One arm carries both halves of a silt-cutting drum and feeds their motors in series with 140 bar oil from two M14 x 1.5 hoses. From the drum's axis, the boom's front wall lies 137 mm behind, with 11 mm holes 26, 75 and 124 mm up and 8 mm dowel holes 50 and 100 mm up; a 25 mm spray bar sits 10 mm behind and 128 mm up, on ears with M6 bolts at 34/128 and 31/110 mm. Each motor's flange has six M6 screws and two 6 mm dowels on 87 mm, the dowels 120° either side of its port line, and ports 14 mm each side of the axis, whose 20 mm collars and 8 mm stems stand 3.5 and 8.8 mm into the arm. A 2 mm wrap guard lies round the arm's rim, flush with the 140 mm drum, on two M8 bolts 102° and 332° round from the rear, over the top. The tracks push with 1,500 N, and one motor can reach 88 N m; silt under the arm stays uncut.

The arm is structure and oil manifold in one, so I mill it from 6061-T6 plate and drill the oil ways into it. Separate pipes would hang in the silt.

Thickness is a compromise, as the drum can't cut under the arm. At 30 mm, stem sockets 9 mm deep on both faces leave 12 mm between them for 10 mm galleries in the middle plane. The two galleries run down from a slanted port face, 30° back from vertical and 21 mm apart. A 6 mm cross drilling, plugged at the rim, joins the motors in series.

I clock the left motor's ports 120° from the right's. The two dowel patterns then share a hole, so three reamed holes serve both flanges, and the six M6 threads go right through for both sides.

A 68 mm radius disc backs the flanges. It grows into a nose for the spray bar and a 30 mm thick heel with three blind M10 threads and two dowel holes. Dowel holes and galleries are drilled in a jig.

CAD program (FreeCAD, mm):

```python
"""Drum arm."""

import math
import FreeCAD as App
import Part
from FreeCAD import Vector

PORT_OFF = 14
FLANGE_PCD = 87
FLANGE_DOWEL = (6, 18)
DOWEL_ANGLES = (-120, 120)
DRUM_Y = -420
DRUM_Z = 112
DRUM_D = 140
ARM_T, GUARD_T, GALLERY_LEAN, GALLERY_L, GALLERY_D, GALLERY_PITCH = 30, 2, 30, 142, 10, 21
DRUM_TURNS = (120, 0)  # the line of each motor's ports, left and right
STEM_D = 8
PORT_RECESS = (22, 4)
SOCKET_DEEP = 9
SOCKET_LEAD = 0.6
LINK_AT, LINK_D, LINK_PLUG = -10, 6, (7, 7.5)  # a cross drilling puts the two motors in series
GUARD_BOLTS = (102, 332)
HEEL_T, HEEL_OVER, ARM_BOLT_ZS, ARM_DOWEL_ZS, ARM_DOWEL = 30, 13, (138, 187, 236), (162, 212), (8, 20)  # the heel is screwed to the front wall from behind
BAR_Y = -410
BAR_D = 25
EAR_BOLTS = ((-386, 240), (-389, 222))
WALL_Y = -283
WALL_T = 8
OIL_PORT = (14, 1.5)
PORT_DEEP = 13.5
DOWEL_PRESS, DOWEL_SLIP = -0.02, 0.03  # reamed under and over size
PITCH = {2: 0.4, 3: 0.5, 4: 0.7, 5: 0.8, 6: 1, 8: 1.25, 10: 1.5}
CLEAR = {2: 2.4, 3: 3.4, 4: 4.5, 5: 5.5, 6: 6.6, 8: 9, 10: 11}
DOWN = (0, 0, -1)
RIGHT = (-1, 0, 0)


def polar(r, angle, about=(0, 0)):
    return about[0] + r * math.cos(math.radians(angle)), about[1] + r * math.sin(math.radians(angle))


def ring(pcd, count, start=0):
    return [polar(pcd / 2, start + 360 * k / count) for k in range(count)]


def level(points, z):
    return [(x, y, z) for x, y in points]


def drilled(points, along, d, depth, blind=False):
    return [(at, along, d, depth, 0, blind) for at in points]


def tapped(points, along, thread, depth, blind=False):
    d, pitch = thread if isinstance(thread, tuple) else (thread, PITCH[thread])
    return [(at, along, d, depth, pitch, blind) for at in points]


def core_d(d, pitch):
    return round(d - pitch + 0.01, 1)


def facing(shape, at, along):
    """The shape moved to a place, with its z pointing along the given way."""
    place = App.Placement(Vector(*at), App.Rotation(Vector(0, 0, 1), Vector(*along)))
    return shape.transformed(place.toMatrix())


def turned(points):
    """A solid turned about z from a section of (radius, z) corners."""
    section = Part.makePolygon([Vector(r, 0, z) for r, z in [*points, points[0]]])
    return Part.Face(section).revolve(Vector(0, 0, 0), Vector(0, 0, 1), 360)


def line(start, end):
    return Part.LineSegment(start, end).toShape()


def arc(start, middle, end):
    return Part.Arc(start, middle, end).toShape()


def outline(points):
    """The edges of an open line through the corners; a third number rounds that corner."""
    edges, here = [], Vector(*points[0][:2], 0)
    for before, point, after in zip(points, points[1:], points[2:]):
        corner = Vector(*point[:2], 0)
        if len(point) == 2:
            edges.append(line(here, corner))
            here = corner
            continue
        radius = point[2]
        back = (Vector(*before[:2], 0) - corner).normalize()
        on = (Vector(*after[:2], 0) - corner).normalize()
        half = back.getAngle(on) / 2
        start, end = (corner + way * (radius / math.tan(half)) for way in (back, on))
        middle = corner + (back + on).normalize() * (radius / math.sin(half) - radius)
        edges += [line(here, start), arc(start, middle, end)]
        here = end
    edges.append(line(here, Vector(*points[-1][:2], 0)))
    return edges


def drill(shape, holes):
    """Cuts the holes. A blind one ends in the drill's point, three pitches past its thread."""
    tools = {}
    for at, along, d, depth, pitch, blind in holes:
        r, steps = d / 2, [(0, 0), (d / 2, 0), (d / 2, depth)]
        if blind and pitch:
            r = core_d(d, pitch) / 2
            steps += [(r, depth), (r, depth + 3 * pitch)]
        steps.append((0, steps[-1][1] + 0.6 * r * blind))
        tools.setdefault((d, along), []).append(facing(turned(steps), at, along))
    for size in sorted(tools):
        shape = shape.cut(tools[size])
    return shape


DRUM_R = DRUM_D / 2
ARM_R, GALLERY = DRUM_R - GUARD_T, 90 - GALLERY_LEAN
DOWN_GALLERY, ALONG_LINK = (*polar(-1, GALLERY), 0), (*polar(1, -GALLERY_LEAN), 0)
ARM_FEEDS, ARM_RETURNS = ([polar(s * PORT_OFF, turn) for turn in DRUM_TURNS] for s in (1, -1))  # left, right; the galleries end at the first two, and the link joins the others
FEED_AT, FEED_BESIDE = polar(PORT_OFF, DRUM_TURNS[0] - GALLERY)
ARM_INLETS = [polar(s * GALLERY_PITCH / 2, -GALLERY_LEAN, polar(GALLERY_L, GALLERY)) for s in (1, -1)]
LINK_MOUTH = (*polar(-ARM_R, -GALLERY_LEAN, polar(LINK_AT, GALLERY)), 0)
ARM_DOWELS = [polar(FLANGE_PCD / 2, a) for a in sorted({(turn + a) % 360 for turn in DRUM_TURNS for a in DOWEL_ANGLES})]
HEEL_DOWELS = [(WALL_Y - DRUM_Y, z - DRUM_Z) for z in ARM_DOWEL_ZS]
ARM_THROUGH = [
    *tapped(level(ring(FLANGE_PCD, 6, 30), ARM_T / 2), DOWN, 6, ARM_T),
    *drilled([(y - DRUM_Y, z - DRUM_Z, ARM_T / 2) for y, z in EAR_BOLTS], DOWN, CLEAR[6], ARM_T),
]
ARM_JIG_HOLES = [
    *drilled(level(ARM_DOWELS, ARM_T / 2), DOWN, FLANGE_DOWEL[0] + DOWEL_SLIP, ARM_T),
    *tapped(level(ARM_INLETS, 0), DOWN_GALLERY, OIL_PORT, PORT_DEEP, True),
    *drilled(level(ARM_INLETS, 0), DOWN_GALLERY, GALLERY_D, GALLERY_L - FEED_AT, True),
    *drilled([LINK_MOUTH], ALONG_LINK, LINK_PLUG[0], LINK_PLUG[1] + 2, True),
    *drilled([LINK_MOUTH], ALONG_LINK, LINK_D, ARM_R + FEED_BESIDE, True),
    *tapped([(WALL_Y - DRUM_Y, z - DRUM_Z, 0) for z in ARM_BOLT_ZS], RIGHT, 10, 19.5, True),
    *drilled(level(HEEL_DOWELS, 0), RIGHT, ARM_DOWEL[0] + DOWEL_PRESS, ARM_DOWEL[1] - WALL_T + 1, True),
    *[h for a in GUARD_BOLTS for h in tapped([(*polar(ARM_R, a), 0)], (*polar(-1, a), 0), 8, 12, True)],
]
ARM_SOCKETS = [((*at, s * ARM_T / 2), (0, 0, -s)) for ports in (ARM_FEEDS, ARM_RETURNS) for at, s in zip(ports, (1, -1))]
ARM_PASSAGES = [h for at, way in ARM_SOCKETS for h in drilled([at], way, LINK_D, (ARM_T + LINK_D) / 2, True)]


def disc_round(start, towards, side, radius):
    """The round between the disc and a straight side that leaves it: its ends on the side and on the disc, and its middle."""
    along = (Vector(*towards[:2], 0) - Vector(*start[:2], 0)).normalize()
    out = Vector(-along.y, along.x, 0) * side
    beside = Vector(*start[:2], 0) + out * radius
    run = beside.dot(along)
    centre = beside + along * (math.sqrt(run**2 - beside.dot(beside) + (ARM_R + radius) ** 2) - run)
    on_side, on_disc = centre - out * radius, centre * (ARM_R / (ARM_R + radius))
    middle = centre + (on_side + on_disc - centre * 2).normalize() * radius
    return on_side, middle, on_disc


def arm_outline():
    """Side view about the drum's axis: a disc, the nose for the spray bar, the face of the oil ports and the heel on the front wall."""
    wall, top = WALL_Y - DRUM_Y, polar(GALLERY_L, GALLERY)
    nose, ridge = BAR_Y - DRUM_Y + BAR_D / 2 + 1, polar(-30, -GALLERY_LEAN, top)
    front, low, high = wall - HEEL_T, ARM_BOLT_ZS[0] - DRUM_Z - HEEL_OVER, ARM_BOLT_ZS[-1] - DRUM_Z + HEEL_OVER
    hollow = (front, top[1] - (front - top[0]) * math.tan(math.radians(GALLERY_LEAN)), 8.5)
    neck = [polar(ARM_R - 6, 86), (nose, 92, 12), (nose, ridge[1], 3), ridge, hollow, (front, high, 6), (wall, high, 2), (wall, low, 2), (50, low)]
    nose_side, nose_middle, nose_disc = disc_round(neck[0], neck[1], 1, 9)
    heel_side, heel_middle, heel_disc = disc_round(neck[-1], neck[-2], -1, 9)
    edges = outline([(nose_side.x, nose_side.y), *neck[1:-1], (heel_side.x, heel_side.y)])
    edges += [
        arc(heel_side, heel_middle, heel_disc),
        arc(heel_disc, Vector(*polar(ARM_R, 225), 0), nose_disc),
        arc(nose_disc, nose_middle, nose_side),
    ]
    return Part.Face(Part.Wire(edges))


r, (recess, floor) = STEM_D / 2, PORT_RECESS
socket = turned([(0, 0), (recess / 2, 0), (recess / 2, floor), (r + SOCKET_LEAD, floor), (r, floor + SOCKET_LEAD), (r, SOCKET_DEEP), (0, SOCKET_DEEP)])
arm = arm_outline().translated(Vector(0, 0, -ARM_T / 2)).extrude(Vector(0, 0, ARM_T))
arm = arm.cut([facing(socket, *mouth) for mouth in ARM_SOCKETS])
arm = drill(arm, ARM_THROUGH + ARM_JIG_HOLES + ARM_PASSAGES)

result = arm.removeSplitter()
Part.show(result)
```
